The part holds a robot's battery on its pine deck: a pack 76 mm wide, 150 long and 142 high, of 2.6 kg, standing on a 1 mm rubber mat. A boss for its lead, 16 mm long, 12 high and 5 proud, sits low on the left side, 60 mm behind the middle, and the pack must go in one way round only. A strap 16 mm wide and 1.4 thick ties it down, and has to go on after the part is fixed. Caster bolts with 15 mm washers stand 4 mm out of the deck at 1 and 35 mm to the right of the pack's middle, each 10 ahead and 24 behind. An upright board is 79 mm ahead of the middle and the bumper's edge 99 behind. Chairs can strike the pack's rear end. Braking reaches 2.9 m/s². Volume: ten a year.

Braking asks only 2.6 kg × 2.9 m/s² = 7.5 N, so a low rim is enough: 9 mm high and 3 thick, with 0.5 mm of play and a flared mouth. The tray is printed in PETG on its 5 mm floor. A notch in the left rim takes the lead's boss, and turned round the pack won't go down.

Four 17 mm holes clear the caster washers. Four sunk wood screws hold the tray near its ends.

The strap needs a way under the pack. A 2 mm recess beneath the floor is open to the left, and the end rims are cut away there too, so the strap slides in as a loose loop. This recess is the one place that needs much support in printing.

At the rear a shield rises to 148 mm against chairs, level with the top of the pack on its floor and mat (5 + 1 + 142 mm). At 135 mm it would leave the top 13 mm bare. Three tapering ribs, 10 mm deep at the foot, back it up, and they end about 10 mm inside the bumper's edge. The shield has to stop short of the strap, which alone would leave the pack's left 19.5 mm bare to a chair. So a 3 mm wall laps its back by 5 mm and carries on to the pack's left edge. That wall stands 3.5 mm clear of the pack, so the 1.4 mm strap still slides in between.

CAD program (CadQuery, mm):

```python
"""Battery tray. The origin lies on the deck under the pack's middle; x runs right, y rearward and z up. Left and right are as seen from the robot's front."""

import cadquery as cq

SIDES = (-1, 1)
CLEAR_M3 = 3.4
WASHER_D = 15
WIDE_LEAD_IN = 0.8
CASTER_X, CASTER_Y, CASTER_HOLES = 118, 203, 34
CASTER_BOLTS = [(s * CASTER_X + a * CASTER_HOLES / 2, CASTER_Y + b * CASTER_HOLES / 2) for s in SIDES for a in SIDES for b in SIDES]
BATTERY_X = 100
BATTERY_FRONT = 121
BATTERY_SIZE = (76, 150, 142)
BATTERY_Y = BATTERY_FRONT + BATTERY_SIZE[1] / 2
GLAND_Y = 60
GLAND_SIZE = (5, 16, 12)
TRAY_FLOOR, TRAY_RIM, TRAY_WALL = 5, 9, 3
SHIELD_H, SHIELD_RIB, SHIELD_RIB_X = 148, 10, (-15, 10, 35)  # guards the pack's rear end, up to its top
TRAY_SCREWS, TRAY_SUNK = [(x, s * 60) for x in (-10, 28) for s in SIDES], 1.5
TRAY_PLAY = 0.5
STRAP_X = -27
STRAP_W = 16
STRAP_ROOM = 2


def around(middle, size):
    return middle - size / 2, middle + size / 2


def block(x, y, z):
    return (
        cq.Workplane("XY")
        .box(abs(x[1] - x[0]), abs(y[1] - y[0]), abs(z[1] - z[0]), centered=False)
        .translate((min(x), min(y), min(z)))
    )


def rounds(points, d, z):
    return cq.Workplane("XY", origin=(0, 0, z[0])).pushPoints(points).circle(d / 2).extrude(z[1] - z[0])


def shifted(points, by):
    return [(x + by[0], y + by[1]) for x, y in points]


WOOD_SINK = 6.2  # 3 mm wood screw

w, length = (size + 2 * TRAY_PLAY for size in BATTERY_SIZE[:2])
top, lane = TRAY_FLOOR + TRAY_RIM, (-w, STRAP_X + STRAP_W / 2 + TRAY_PLAY)
back = length / 2 + TRAY_WALL

tray = (
    cq.Workplane("XY")
    .box(w + 2 * TRAY_WALL, length + 2 * TRAY_WALL, top, centered=(True, True, False))
    .edges("|Z")
    .fillet(TRAY_WALL)
    .cut(block(around(0, w), around(0, length), (TRAY_FLOOR, top)))
)
flared_mouth = (
    cq.Workplane("XY", origin=(0, 0, top - WIDE_LEAD_IN))
    .rect(w, length)
    .workplane(offset=WIDE_LEAD_IN)
    .rect(w + 2 * WIDE_LEAD_IN, length + 2 * WIDE_LEAD_IN)
    .loft(ruled=True)
)
tray = tray.cut(flared_mouth)

shield = (
    block((lane[1], BATTERY_SIZE[0] / 2), (length / 2, back), (0, SHIELD_H))
    .edges(">Z and <Y")
    .chamfer(WIDE_LEAD_IN)
)
tray = tray.union(shield)
for x in SHIELD_RIB_X:
    rib = (
        cq.Workplane("YZ", origin=(x, 0, 0))
        .polyline([(back, 0), (back + SHIELD_RIB, 0), (back + SHIELD_RIB, top), (back, SHIELD_H)])
        .close()
        .extrude(TRAY_WALL / 2, both=True)
    )
    tray = tray.union(rib)

tray = tray.cut(block(lane, around(0, 2 * length), (0, STRAP_ROOM)))  # the strap's way, open to the left
for s in SIDES:
    tray = tray.cut(block(lane, (s * BATTERY_SIZE[1] / 2, s * length), (0, top)))
tray = tray.union(
    block((-BATTERY_SIZE[0] / 2, SHIELD_RIB_X[0] + TRAY_WALL / 2), (back, back + TRAY_WALL), (0, SHIELD_H))
)  # carries the shield on behind the strap

tray = (
    tray.cut(block((-w, -w / 2), around(GLAND_Y, GLAND_SIZE[1] + 2), (TRAY_FLOOR, top)))
    .cut(rounds(shifted(CASTER_BOLTS[4:], (-BATTERY_X, -BATTERY_Y)), WASHER_D + 2, (0, top)))
    .cut(rounds(TRAY_SCREWS, WOOD_SINK, (TRAY_FLOOR - TRAY_SUNK, TRAY_FLOOR)))
    .copyWorkplane(cq.Workplane("XY", origin=(0, 0, TRAY_FLOOR - TRAY_SUNK)))
    .pushPoints(TRAY_SCREWS)
    .cskHole(CLEAR_M3, WOOD_SINK, 90, depth=TRAY_FLOOR)
)

result = tray
```
